Two of these line the pivot that locates a tilting furnace sideways, one entering from each side of a steel block 140 mm thick with an 85 H7 bore. A 70 f7 steel pin turns in them slowly through 30° with up to 15 kN on each bush, grease arrives from the pin at the middle of the block, and the steel cheeks that turn with the pin stand 150 mm apart and may have only about 1 mm of total end play. The place is warm and dusty, and 40 are needed a year.

Slow turning under load with grease and dust suits tin bronze CuSn12. It is turned from cast tube, with seat, bore and shoulder in one chucking so that they run true.

The end play sets the flange: two flanges of 4.5 mm on a 140 mm block make 149 in a gap of 150. At 110 mm diameter the flange gives the cheek a broad face to rub on.

The sleeve is 60 mm long. Two of them leave 20 mm in the middle of the block, where the grease collects and feeds both. The pressure is 15,000 / (70 x 60) = 3.6 MPa.

The outside is 85.08 mm for the press fit. The bore is turned to 70.08 mm because it closes by about as much when pressed. The end edges have 1 mm chamfers.

The model, in CadQuery:

```python
"""Pivot bush."""

import cadquery as cq

PIVOT_D = 70
PIVOT_BUSH_D, PIVOT_BUSH_L, PIVOT_FLANGE_D, PIVOT_FLANGE_T = 85, 60, 110, 4.5
BUSH_PRESS = 0.08
EDGE = 1
CLOSE_IN = BUSH_PRESS  # a bush is bored so much wider, for its bore closes as it is pressed in

flange = cq.Workplane("XY").circle(PIVOT_FLANGE_D / 2).extrude(-PIVOT_FLANGE_T)

result = (
    cq.Workplane("XY")
    .circle((PIVOT_BUSH_D + BUSH_PRESS) / 2)
    .extrude(PIVOT_BUSH_L)
    .union(flange)
    .faces(">Z")
    .workplane()
    .hole(PIVOT_D + CLOSE_IN)
    .faces("<Z or >Z")
    .edges()
    .chamfer(EDGE)
)
```
